Design the base that carries a milling vise and lets it turn full circle. Datum: turning axis and top face, on which the vise rests out to radius 110 mm.

- Centre: a pivot is pressed in, shank 25.035 mm, 24 long.
- Radius 92: two M16 T-bolts travel all the way round, pulling 25 kN each. Heads are 25 square, 32 over the rounded corners, 9 thick. Their length allows 10 mm of base above the head.
- Radius 110.5: the vise's two index marks, opposite each other, just above the top face. When the jaws are square to the table slot, the marks stand 10 degrees anticlockwise, seen from above, from the line across the slot. Angles are set within 1 degree by eye.
- Underside: two keys, 18 wide, 25 long, 10 high, half sunk, locate in an 18 mm table slot. Each has an M6 screw reaching 12.5 mm into the base.
- Hold-down: M16 bolts in that same slot. Washer (30 across) and nut stack 27 mm high under the overhanging vise.

Table width 320 mm; base height 45 at most. Coolant and chips get in. 3,000 a year.

The circular slot settles the section. Its throat is 18 mm, with room 28 wide and 12 high for the heads under a 10 mm lip. The 28 mm width stops a 32 mm head from spinning. A 36 mm entry from below lets the bolts in; I put it at 37 degrees, away from the usual settings.

Grey iron GJL-300, sand cast, suits this heavy round shape. It is then turned and milled. The base is 40 mm high and 278 wide. Lugs along the table slot have open 18 mm slots 275 apart, with seats 10 mm above the table, which leaves 30 for washer and nut.

The top is dished between hub and slot, and four 8 mm holes drain dish and slot into the 5 mm deep keyway. Hollows in the underside save iron. The scale is a cone, so it can be read from above, with 360 milled ticks 1.9 mm apart at the top edge.

The part in CadQuery (millimetres):

```python
"""Swivel base. The origin is on the turning axis at the underside, so the top face is at Z = 40; the table slot runs along X."""

from math import acos, atan2, cos, hypot, radians, sin, tan
import cadquery as cq

BASE_H, FOOT_R, FOOT_H, GUTTER_H, GUTTER_RIM = 40, 139, 16, 9, 7
LUG_X, LUG_END_W, LUG_PAD_W = 160, 110, 56
HOLD_DOWN_PITCH, SLOT_W, LUG_SEAT_D, LUG_SEAT_H = 275, 18, 38, 10  # M16 in T-slot 18: washer ISO 7089 and nut DIN 6330 clear the body
SCALE_TOP_R, SCALE_FOOT_R, SCALE_H = 110, 119, 17
TICK_D, TICK_DEPTH = 1.191, 0.2  # milled ticks are wider than rolled ones
TICK_H = {90: 12, 10: 8, 5: 6, 1: 4}  # a tick's height by the degrees between its like; the longest say that the jaws are square to the keys or in line with them
BOLT_R, HEAD_ROOM_W, HEAD_ROOM_H, BASE_LIP = 92, 28, 12, 10  # circular T-slot
ENTRY_D, ENTRY_H, ENTRY_ANGLE = 36, 20, 37  # the T-bolts go in from below, away from the usual settings
HUB_R, DISH_R, DISH_DEPTH, HOLLOW_H, DRAIN_D = 26, 68, 22, 10, 8
DRAINS = [(side * r, 0) for side in (-1, 1) for r in ((HUB_R + DISH_R) / 2, BOLT_R)]  # from dish and slot into the keyway
PIVOT_SHANK_D = 25
KEYWAY_W, KEYWAY_DEPTH = 18, 5  # for T-slot 18, ISO 299
TABLE_KEY_X = 112
INDEX_ANGLE = 10
DRAFT = 2
CAST_R = 3
TAP_HOLES = {4: (3.3, 8, 11), 6: (5, 14.5, 18), 10: (8.5, 20.5, 25), 12: (10.2, 16, 19)}  # core, thread depth, drilled depth


def slope(angle):
    return tan(radians(angle))


def turned(outline):
    """A solid of revolution from (radius, place along the axis) corners."""
    return cq.Workplane("XZ").polyline(outline).close().revolve(360, (0, 0, 0), (0, 1, 0))


def drafted(plan, height, radius, angle=DRAFT):
    """A cast pad that narrows upward, with a rounded top edge."""
    top = plan(height * slope(angle)).moved(cq.Location(cq.Vector(0, 0, height)))
    return (
        cq.Workplane("XY")
        .placeSketch(plan(0), top)
        .loft(ruled=True)
        .faces(">Z")
        .edges()
        .fillet(radius)
    )


def sunk(plan, top, depth, radius, angle=DRAFT):
    """The same, downward from a height: a cast hollow."""
    return drafted(plan, depth, radius, angle).mirror("XY").translate((0, 0, top))


def tapped(d):
    """The room of a blind tapped hole that runs down from its mouth."""
    core, thread, depth = TAP_HOLES[d]
    return turned([(0, 0), (d / 2, 0), (d / 2, -thread), (core / 2, -thread), (core / 2, -depth), (0, -depth - core / 2 * slope(20))])


def foot_outline(inset):
    """The round foot with its two lugs, drawn in by the inset."""
    touch = atan2(LUG_END_W / 2, LUG_X) + acos(FOOT_R / hypot(LUG_X, LUG_END_W / 2))
    r, lug_x = FOOT_R - inset, LUG_X - inset
    x, y = r * cos(touch), r * sin(touch)
    lug_y = (r - lug_x * cos(touch)) / sin(touch)
    return (
        cq.Workplane("XY")
        .moveTo(x, -y)
        .lineTo(lug_x, -lug_y)
        .lineTo(lug_x, lug_y)
        .lineTo(x, y)
        .threePointArc((0, r), (-x, y))
        .lineTo(-lug_x, lug_y)
        .lineTo(-lug_x, -lug_y)
        .lineTo(-x, -y)
        .threePointArc((0, -r), (x, -y))
        .close()
        .val()
    )


def foot_plan(inset):
    return cq.Sketch().face(foot_outline(inset)).vertices("<X or >X").fillet(2 * CAST_R - inset)


def gutter_plan(inset):
    """The gutter on the +Y side of the lugs' pads."""
    return (
        cq.Sketch()
        .face(foot_outline(GUTTER_RIM + inset))
        .circle(SCALE_FOOT_R + 0.5 + inset, mode="s")
        .push([(0, LUG_PAD_W / 2 + inset - FOOT_R)])
        .rect(2 * LUG_X, 2 * FOOT_R, mode="s")
        .reset()
        .vertices(cq.selectors.BoxSelector((-LUG_X, 0, -1), (LUG_X, LUG_END_W / 2, 1)))
        .fillet(CAST_R + 2 - inset)
    )


def hollow_plan(inset):
    """The hollow on the +Y side of the keyway's bar."""
    return (
        cq.Sketch()
        .circle(SCALE_TOP_R - inset)
        .push([(0, LUG_PAD_W / 2 + inset - FOOT_R)])
        .rect(2 * LUG_X, 2 * FOOT_R, mode="s")
        .reset()
        .vertices()
        .fillet(3 * CAST_R - inset)
    )


def base_casting():
    """The base without its cuts."""
    floor = BASE_H - DISH_DEPTH
    gutter = sunk(gutter_plan, FOOT_H, FOOT_H - GUTTER_H, CAST_R, 5)
    # Dish round the hub
    dish = (
        turned([(HUB_R + 1, floor), (DISH_R - 1, floor), (DISH_R, BASE_H + 4), (HUB_R, BASE_H + 4)])
        .faces("<Z")
        .edges()
        .fillet(2 * CAST_R)
    )
    return (
        drafted(foot_plan, FOOT_H, 2)
        .union(turned([(0, FOOT_H), (SCALE_FOOT_R + 0.5, FOOT_H), (SCALE_FOOT_R, BASE_H - SCALE_H), (SCALE_TOP_R, BASE_H), (0, BASE_H)]))
        .cut(gutter)
        .cut(gutter.mirror("XZ"))
        .cut(dish)
    )


def tick_ends(degrees):
    """Radius and height of the centre of a tick's round groove, at its foot and above the top face."""
    height = next(h for step, h in TICK_H.items() if (degrees - INDEX_ANGLE) % step == 0)
    return [(SCALE_TOP_R + (SCALE_FOOT_R - SCALE_TOP_R) * down / SCALE_H + TICK_D / 2 - TICK_DEPTH, BASE_H - down) for down in (height, -0.5)]


def make_swivel_base():
    lip, throat, room = BASE_H - BASE_LIP, SLOT_W / 2, HEAD_ROOM_W / 2
    half_slot = [(throat, BASE_H), (throat, lip), (room, lip), (room, lip - HEAD_ROOM_H)]
    entry = (BOLT_R * cos(radians(ENTRY_ANGLE)), BOLT_R * sin(radians(ENTRY_ANGLE)))
    # Cored out of the underside, on both sides of the keyway's bar
    hollow = drafted(hollow_plan, HOLLOW_H, CAST_R)
    base = (
        base_casting()
        .cut(hollow)
        .cut(hollow.mirror("XZ"))
        .cut(turned([(BOLT_R + r, z) for r, z in half_slot] + [(BOLT_R - r, z) for r, z in half_slot[::-1]]))
        .cut(cq.Workplane("XY").moveTo(*entry).circle(ENTRY_D / 2).extrude(ENTRY_H))
        .cut(cq.Workplane("XY").circle(PIVOT_SHANK_D / 2).extrude(BASE_H))
        .cut(cq.Workplane("XY").rect(2 * LUG_X, KEYWAY_W).extrude(KEYWAY_DEPTH))
    )
    key_hole = tapped(6).rotate((0, 0, 0), (1, 0, 0), 180)
    for x in (-TABLE_KEY_X, TABLE_KEY_X):
        base = base.cut(key_hole.translate((x, 0, KEYWAY_DEPTH)))
    base = base.cut(cq.Workplane("XY").pushPoints(DRAINS).circle(DRAIN_D / 2).extrude(lip))
    slot_x = HOLD_DOWN_PITCH / 2 + 20
    for height, width in ((0, SLOT_W), (LUG_SEAT_H, LUG_SEAT_D)):
        base = base.cut(
            cq.Workplane("XY", origin=(0, 0, height))
            .pushPoints([(-slot_x, 0), (slot_x, 0)])
            .slot2D(40 + width, width)
            .extrude(FOOT_H)
        )
    # Scale of 360 degrees
    ticks = []
    for degrees in range(360):
        (r0, z0), (r1, z1) = tick_ends(degrees)
        groove = cq.Wire.makeCircle(TICK_D / 2, cq.Vector(r0, 0, z0), cq.Vector(0, 0, 1))
        tick = cq.Solid.extrudeLinear(groove, [], cq.Vector(r1 - r0, 0, z1 - z0))
        ticks.append(tick.rotate(cq.Vector(0, 0, 0), cq.Vector(0, 0, 1), degrees))
    return base.cut(cq.Workplane(obj=cq.Compound.makeCompound(ticks)))


result = make_swivel_base()
```
